This finger of a small robot claw has no drive of its own: teeth on its partner turn it. Datum: its pivot axis, with z = 0 at the top of the forearm and x forward when shut.

- Bearing in the forearm: bore 5.3 mm, from z = 0 down to −8.8, open below, with free space 10 mm across underneath.
- Partner's teeth: axis at y = 17.1, module 1, 16 to the circle, 20°, profile shift 0.5, from z = 2.1 to 7.7. When shut, one of its teeth stands on the line of centres.
- Partner's pad: flat, x = 41.5 to 51, z = −1.5 to 7.7, meeting at y = 8.55.
- It must hold a playing card even when it tilts in its bearing.
- It opens 60° and is pressed 5° past shut.
- Worst load: 21 N on a tooth, 26 N in all on the pivot.
- Dry rooms; 100 a year.

With no servo to sit on, the finger brings its own axle. Finger, spacer and stub are one PLA print, top face on the bed and stub upward.

The stub is 5 mm in the 5.3 mm bore and ends 0.3 mm beyond it, so the 6.8 mm washer head of a 2 × 12 mm screw holds the finger without clamping it. A plain 2 mm screw's head, about 4 mm across, would slip through the bore. A 10 mm spacer, 2 mm thick, keeps the finger off the forearm. The screw forms its thread in a 1.6 mm hole through the axle.

The stub bends most at the mouth of the bore, 4.9 mm below the middle of the teeth: 26 × 4.9 / 12.1 mm³ = 11 MPa, pulling across the layers. The 12 mm screw runs up through that section and backs it.

Eleven teeth are set half a pitch round, so that a gap meets the partner's tooth when shut. The pad is crowned by 0.3 mm over its 9.2 mm height. It therefore bears near half height, even when the finger tilts.

The model, in FreeCAD:

```python
"""Idle finger. z = 0 is its underside, 2.1 above the top of the forearm.

FINGER_Z and CLAW_SEAT are heights from the forearm's mid-height, 7.3 below its top.
"""

import math
import FreeCAD as App
import Part
from FreeCAD import Vector

LEAD_IN = 0.3
PILOT_D = 1.6
CLAW_SEAT = -1.5
IDLER_BOSS_D, SPACER_H, STUB_D, STUB_PLAY = 10, 2, 5, 0.3
GEAR_MODULE, TEETH, SHIFT, PRESSURE_ANGLE = 1, 16, 0.5, 20
TIP_R, ROOT_R = (GEAR_MODULE * (TEETH / 2 + SHIFT + depth) for depth in (1, -1.25))
GEAR_CENTRES = 17.1  # 0.2 over the tight mesh
FIRST_TOOTH, TOOTH_COUNT = 112.5, 10
FINGER_Z, FINGER_T = 9.4, 5.6
FINGER_L, PAD_L, PAD_W, PAD_DROP = 51, 9.5, 4, 3.6
PAD_Y = -GEAR_CENTRES / 2
PAD_CROWN = 0.3  # the idle pad bears at half height, even when its finger cocks in its bearing
# The outline stops at the back of the pad
FINGER_OUTLINE = [(0, 6.5), (21, 17.5), (35, 17), (FINGER_L, 2), (FINGER_L, PAD_Y + PAD_W), (FINGER_L - PAD_L, PAD_Y + PAD_W), (FINGER_L - PAD_L, 0.5), (34.5, 7.5), (21, 7.5), (5, -4)]


def tooth_outline():
    """One involute tooth along +x."""
    alpha, pitch_r = math.radians(PRESSURE_ANGLE), GEAR_MODULE * TEETH / 2
    base_r = pitch_r * math.cos(alpha)
    at_base = (math.pi / 2 + 2 * SHIFT * math.tan(alpha)) / TEETH + math.tan(alpha) - alpha

    def flank(r, side):
        roll = math.acos(min(base_r / r, 1))
        half = at_base - math.tan(roll) + roll
        return Vector(r * math.cos(half), side * r * math.sin(half), 0)

    radii = (base_r, pitch_r + SHIFT * GEAR_MODULE, TIP_R)
    right = [flank(r, -1) for r in radii]
    left = [flank(r, 1) for r in radii]
    edges = [
        Part.LineSegment(Vector(0, 0, 0), right[0]).toShape(),
        Part.Arc(right[0], right[1], right[2]).toShape(),
        Part.Arc(right[2], Vector(TIP_R, 0, 0), left[2]).toShape(),
        Part.Arc(left[2], left[1], left[0]).toShape(),
        Part.LineSegment(left[0], Vector(0, 0, 0)).toShape(),
    ]
    return Part.Face(Part.Wire(edges))


def finger_plate(first_tooth, count):
    """The toothed root and the finger, without the pad."""
    step = 360 / TEETH
    tooth = tooth_outline().extrude(Vector(0, 0, FINGER_T))
    teeth = [tooth.rotated(Vector(0, 0, 0), Vector(0, 0, 1), first_tooth + i * step) for i in range(count)]
    points = [Vector(x, y, 0) for x, y in FINGER_OUTLINE]
    arm = Part.Face(Part.makePolygon(points + points[:1])).extrude(Vector(0, 0, FINGER_T))
    return Part.makeCylinder(ROOT_R, FINGER_T).multiFuse(teeth + [arm]).removeSplitter()


finger = finger_plate(FIRST_TOOTH - 180 / TEETH, TOOTH_COUNT + 1)

# Pad, with its crown
low = Vector(FINGER_L, PAD_Y + PAD_CROWN, -PAD_DROP)
high = Vector(FINGER_L, PAD_Y + PAD_CROWN, FINGER_T)
crown = Part.Arc(low, Vector(FINGER_L, PAD_Y, (FINGER_T - PAD_DROP) / 2), high).toShape()
back = Part.makePolygon([
    high,
    Vector(FINGER_L, PAD_Y + PAD_W, FINGER_T),
    Vector(FINGER_L, PAD_Y + PAD_W, -PAD_DROP),
    low,
])
pad = Part.Face(Part.Wire([crown] + back.Edges)).extrude(Vector(-PAD_L, 0, 0))
finger = finger.fuse(pad).removeSplitter()
finger = finger.mirror(Vector(0, 0, 0), Vector(0, 1, 0))

# Spacer and stub axle
stub_l = FINGER_Z - CLAW_SEAT + STUB_PLAY
spacer = Part.makeCylinder(IDLER_BOSS_D / 2, SPACER_H, Vector(0, 0, -SPACER_H))
stub = Part.makeCylinder(STUB_D / 2, stub_l, Vector(0, 0, -stub_l))
finger = finger.multiFuse([spacer, stub]).removeSplitter()
finger = finger.makeChamfer(LEAD_IN, [e for e in finger.Edges if abs(e.CenterOfMass.z + stub_l) < 0.01])
finger = finger.cut(Part.makeCylinder(PILOT_D / 2, stub_l + FINGER_T + 2, Vector(0, 0, -stub_l - 1)))

result = finger
Part.show(result)
```
